Design the longest signal conductor of a right-angle backplane connector, from card to header. Sizes are back from the mating face and up from the card.

- Card: plated hole, 0.50 +-0.05, at 23.3 back; up to 15 N to press in.
- Header: a spring finger in the same plane, 14.3 up. It overlaps a like finger by 0.40 +-0.08.
- Resin is moulded round the conductor from 0.4 up to 5.9 back. A window 1.25 wide bares it round its upper bend, for about 5.5 mm.
- Partner: 0.35 wide, from 22.1 back; climbs at 40 degrees from 2.9 up to 13.3 up at 9.7 back, then runs level. Pair impedance 92 ohms +-10%.
- A ground plate lies 0.5 beside it. A ground ear ends at 23.85 back.
- 0.5 A, 200 matings.
- 2.5 million a year.

A conductor that is a spring at one end and a press-in tail at the other suits 0.2 mm phosphor bronze in spring temper, stamped in a lead frame with its partner. Gold on the beam serves the 200 matings.

The run is 0.35 wide and follows the partner at 1.0 pitch, up the same 40 degree climb. In the window it widens to 0.95, since air would otherwise raise the impedance; 0.15 of air is left at each edge. I estimate 43 milliohms from end to end.

The beam tapers from 0.9 at the root to 0.5, following the bending moment, and is 0.65 wide at a crown set 0.2 aside. I estimate 0.31 to 0.46 N at each contact point, to be tested.

The tail is a needle eye 0.60 wide, with legs of about 0.165 that close in the hole. Its neck is 0.39 across corners, so it clears a 0.45 hole. The shoulder is 0.6 wide and stays 0.25 from the ground ear. The point is thinned to 0.1 to lead in.

CAD program (CadQuery, mm):

```python
"""Pair 1 outer contact."""

from math import cos, radians, sin, tan
import cadquery as cq

TAIL_PITCH = 1.2
TOP_BEAM, REAR_TAIL = 19.6, -24.5  # z of the top ground beam, x of its tail
BELOW_GROUND = (1.3, 2.3)  # the outer and the inner beam of a pair
CARD = 4.0  # z of the card's face
T, BEND_R, EDGE_R = 0.2, 0.4, 0.08
SMALL_EYE = dict(neck=0.33, eye=0.6, length=1.5)  # an eye for a hole of 0.36 has legs too fine for the die
SHOULDER_W, SHOULDER_Z, EYE_R, POINT_L, POINT_W, POINT_T = 0.6, CARD + 0.2, 0.03, 0.25, 0.16, 0.1
RUN_W, RUN_R, RUN_ANGLE, RUN_TURN = 0.35, 0.3, 40, -9.9  # pairs of 92 ohm +-10%, which climb as far as x = RUN_TURN
AIR_W, AIR_RUN_W, AIR_SHIFT, AIR_CLIMB, AIR_END = 1.25, 0.95, 0.05, 1.8, -7.6
ROOT, ROOT_GAP, PAD_L = -5.9, 0.35, 0.3  # the beams leave the wafer at x = ROOT, those of a pair this far apart
SIGNAL_BEAM = dict(root=0.9, waist=0.5, width=0.65, crown=-1.25, taper=0.5, end=0.25)
CROWN, RAMP_ANGLE, TIP_ANGLE, TIP_L = 0.25, 15, 40, 1.25
WAFER_T = 2.0
STANDOFF = 0.4
SEAT = CARD + STANDOFF  # z of the wafer's underside between its feet
RUN_PITCH = BELOW_GROUND[1] - BELOW_GROUND[0]
SPLAY = (SIGNAL_BEAM["root"] + ROOT_GAP - RUN_PITCH) / 2  # the roots of a pair widen away from each other
CLIMB = tan(radians(RUN_ANGLE))
STAGGER = RUN_PITCH / 2 * tan(radians(RUN_ANGLE / 2))  # the runs of a pair turn one after the other, and keep their pitch


def make_strip(plane, corners, radius, width, depth):
    """A strip with round ends along a line with rounded corners, extruded both ways."""
    line = cq.Wire.makePolygon([cq.Vector(*p) for p in corners]).fillet(radius)
    return cq.Workplane(plane).add(line.offset2D(width / 2)).toPending().extrude(depth, both=True)


def make_beam(beam, splay=0):
    """The shank with 2 mm of wipe, the ramp to the crown, the lead-in."""
    crown = cq.Vector(beam["crown"], -CROWN, 0)
    ramp = crown.x - CROWN / tan(radians(RAMP_ANGLE))
    lead_in = cq.Vector(cos(radians(TIP_ANGLE)), sin(radians(TIP_ANGLE)), 0)
    end = crown + lead_in * (TIP_L - beam["taper"])
    tip_plane = cq.Plane(origin=end, xDir=lead_in, normal=lead_in.cross(cq.Vector(0, 0, 1)))

    # the strip runs past the root and the tip, and is trimmed there
    corners = [(ROOT - T, 0, 0), (ramp, 0, 0), crown.toTuple(), (end + lead_in * T).toTuple()]
    spring = make_strip("XY", corners, BEND_R + T / 2, T, WAFER_T)
    edge = [(ramp, beam["waist"] / 2), (beam["crown"], beam["width"] / 2), (0, beam["width"] / 2)]
    outline = (
        cq.Workplane("XZ")
        .polyline([(ROOT, splay - beam["root"] / 2), *[(x, -z) for x, z in edge], *edge[::-1], (ROOT, splay + beam["root"] / 2)])
        .close()
        .extrude(WAFER_T, both=True)
    )
    spring = spring.intersect(outline).cut(
        cq.Workplane(tip_plane).box(2 * T, WAFER_T, 2 * T, centered=(False, True, True))
    )

    tip = (
        cq.Sketch()
        .polygon([
            (0, -beam["width"] / 2), (beam["taper"], -beam["end"] / 2),
            (beam["taper"], beam["end"] / 2), (0, beam["width"] / 2), (0, -beam["width"] / 2),
        ])
        .vertices(">X")
        .fillet(beam["end"] / 2)
    )
    return spring.union(cq.Workplane(tip_plane).placeSketch(tip).extrude(T / 2, both=True))


def make_eye(size):
    """The slot of a needle eye. It runs out to points, so that the legs can close until they lie straight."""
    bottom = CARD - size["length"] + POINT_L
    middle, bulge = (CARD + bottom) / 2, (size["eye"] - size["neck"]) / 2
    return (
        cq.Workplane("XZ")
        .moveTo(0, CARD)
        .threePointArc((bulge, middle), (0, bottom))
        .threePointArc((-bulge, middle), (0, CARD))
        .close()
        .extrude(T, both=True)
        .edges("|Y")
        .fillet(EYE_R)
    )


def make_coining(size):
    """What coining takes off both faces of a tail's point, so that it leads in from all four sides."""
    point = CARD - size["length"]
    return (
        cq.Workplane("YZ")
        .polyline([(POINT_T / 2, point), (T / 2, point), (T / 2, point + POINT_L)])
        .close()
        .extrude(size["eye"] / 2, both=True)
        .mirror("XZ", union=True)
    )


def make_tail(size, shoulder):
    """Eye of the needle, from the wafer's underside down."""
    neck, point = size["neck"] / 2, CARD - size["length"]
    middle = (CARD + point + POINT_L) / 2
    return (
        cq.Workplane("XZ")
        .moveTo(shoulder / 2, SEAT)
        .lineTo(shoulder / 2, SHOULDER_Z)
        .lineTo(neck, CARD)
        .threePointArc((size["eye"] / 2, middle), (neck, point + POINT_L))
        .lineTo(POINT_W / 2, point)
        .lineTo(-POINT_W / 2, point)
        .lineTo(-neck, point + POINT_L)
        .threePointArc((-size["eye"] / 2, middle), (-neck, CARD))
        .lineTo(-shoulder / 2, SHOULDER_Z)
        .lineTo(-shoulder / 2, SEAT)
        .close()
        .extrude(T / 2, both=True)
        .edges("|Y")
        .filter(lambda e: min(abs(e.Center().z - point), abs(e.Center().z - CARD)) < 0.01)
        .fillet(EDGE_R)
        .cut(make_eye(size))
        .cut(make_coining(size))
    )


def make_pad(width):
    """Where a run widens to a shoulder or a beam; it anchors the contact in the resin."""
    end = PAD_L + (width - RUN_W) / 2
    return (
        cq.Workplane("XZ")
        .polyline([
            (-width / 2, 0), (width / 2, 0), (width / 2, PAD_L),
            (RUN_W / 2, end), (-RUN_W / 2, end), (-width / 2, PAD_L),
        ])
        .close()
        .extrude(T / 2, both=True)
    )


def make_air_run(z, turn):
    """The stretch of the outer run to the beam at z that lies in air."""
    level = z + AIR_SHIFT
    start = (turn - AIR_CLIMB * cos(radians(RUN_ANGLE)), 0, level - AIR_CLIMB * sin(radians(RUN_ANGLE)))
    return make_strip("XZ", [start, (turn, 0, level), (AIR_END, 0, level)], AIR_W, AIR_RUN_W, T / 2)


def make_signal_contact():
    """One of the nine contacts of a wafer. They are stamped, plated and moulded in as one lead frame, and parted when its tie bars are punched out."""
    x, z = REAR_TAIL + TAIL_PITCH, TOP_BEAM - BELOW_GROUND[0]
    turn = RUN_TURN - STAGGER
    knee = z - (turn - x) * CLIMB  # height at which the run starts to climb

    # the round ends of the run lie within the shoulder and the beam
    run = make_strip("XZ", [(x, 0, SEAT), (x, 0, knee), (turn, 0, z), (ROOT, 0, z)], RUN_R, RUN_W, T / 2)
    root_pad = make_pad(SIGNAL_BEAM["root"]).rotate((0, 0, 0), (0, 1, 0), -90)
    return (
        run.union(make_air_run(z, turn))
        .union(make_tail(SMALL_EYE, SHOULDER_W).translate((x, 0, 0)))
        .union(make_pad(SHOULDER_W).translate((x, 0, SEAT)))
        .union(root_pad.translate((ROOT, 0, z + SPLAY)))
        .union(make_beam(SIGNAL_BEAM, splay=SPLAY).translate((0, 0, z)))
    )


result = make_signal_contact()
```
